- Closes the connector box of a robot's foot and carries all that plugs in there. Datum: plate centre; sizes are x, y.
- Box: opening 158 × 198 mm, four M5 threads at ±80, ±104.
- Power inlet, 400 V, at 22, 20: cut-out 35 × 112 mm, M4 at ±16, ±65 from its centre.
- Signal socket at 22, −74: M32.
- Brake-release unit under the plate, along x −60: six 12 mm buttons from y −45 to 45, two 13 mm fittings at y ±65, M4 at y ±82.
- The buttons rise 1 mm above the unit. No boot may press them.
- Circuit board below: M3 at x −11 and 55, y −78, −18 and 42.
- Battery below: M3 at x −31, y −65 and 29.
- Plugs are pushed in with about 200 N. Indoors; 20 a year.

Everything here is a hole in a flat sheet, so one laser-cut blank does it without a second set-up.

The buttons settle the thickness. They stand 1 mm up into the plate, so 4 mm leaves them 3 mm below its face, out of reach of a sole. The same 4 mm carries the push of a plug across the opening.

The sheet is 176 × 224 mm and covers the opening by 9 mm either way along x and 13 mm along y. Its corners are rounded to 10 mm.

5052 is light to lift out with its board and battery attached. The eight openings for buttons and fittings are all 14 mm, and the M32 socket gets 32.4 mm. The plate is tumbled and painted, because hands and cables rub on its edges.

The inlet brings 400 V through the plate, and paint lies between it and the foot, so without an earth point of its own a chafed core could make it live. A 5.5 mm hole at 60, 70 takes an M5 earth screw with a serrated washer and a nut. On the underside a 15 mm circle round it is masked from the paint for the cable lug, and a 6 mm² lead runs from there to the inlet's earth pin. Both ends are on the plate, so it stays earthed to the inlet when it is lifted out.

The model, in OpenSCAD:

```openscad
// Connector plate. The origin is on the foot's axis, at its sole: the plate's centre is at x -318, y 0, and its underside at z 110.

$fn = 96;

CLEAR = [[3, 3.4], [4, 4.5], [5, 5.5]];

function corners(x, y) = [[x, y], [-x, y], [-x, -y], [x, -y]];

BOX_SOCKET_D = 32;
FOOT_BOX_H = 110;
HATCH_X = -318;
HATCH = [176, 224];
HATCH_T = 4;
HATCH_BOLTS = [for (p = corners(80, 104)) [HATCH_X, 0] + p];
POWER_INLET = [-296, 20];
SIGNAL_INLET = [-296, -74];
PLATE_EARTH = [-258, 70];  // M5 earth screw; a 15 mm circle round it stays free of paint on the underside
INLET_CUT = [35, 112];
INLET_BOLTS = corners(16, 65);
RELEASE_X = -378;
RELEASE_Y = [-45 : 18 : 45];
RELEASE_ENDS = [-65, 65];
PACK = [28, 82, 56];  // three cells of size C
PACK_AT = [-349, -18];
BOARD_HOLES = [for (x = [-33, 33], y = [-60, 0, 60]) [x, y]];
BOARD_AT = [-296, -18];

BOARD_POINTS = [for (p = BOARD_HOLES) BOARD_AT + p];
RELEASE_BOLTS = [[RELEASE_X, -82], [RELEASE_X, 82]];
PACK_BOLTS = [for (side = [-1, 1]) PACK_AT + [0, side * (PACK[1] / 2 + 6)]];

module discs(points, d) {
    for (p = points)
        translate(p) circle(d = d);
}

module centred(size, radius) {
    offset(r = radius)
        square(size - 2 * [radius, radius], center = true);
}

module clearance(points, d) {
    discs(points, lookup(d, CLEAR));
}

module hatch_holes() {
    clearance(HATCH_BOLTS, 5);
    clearance(RELEASE_BOLTS, 4);
    clearance(BOARD_POINTS, 3);
    clearance(PACK_BOLTS, 3);
    translate(POWER_INLET) clearance(INLET_BOLTS, 4);
    discs([for (y = RELEASE_Y) [RELEASE_X, y]], 14);
    discs([for (y = RELEASE_ENDS) [RELEASE_X, y]], 14);
    discs([SIGNAL_INLET], BOX_SOCKET_D + 0.4);
    clearance([PLATE_EARTH], 5);
}

module plate() {
    translate([0, 0, FOOT_BOX_H])
        linear_extrude(height = HATCH_T)
            difference() {
                translate([HATCH_X, 0]) centred(HATCH, 10);
                translate(POWER_INLET) centred(INLET_CUT, 2);
                hatch_holes();
            }
}

plate();
```
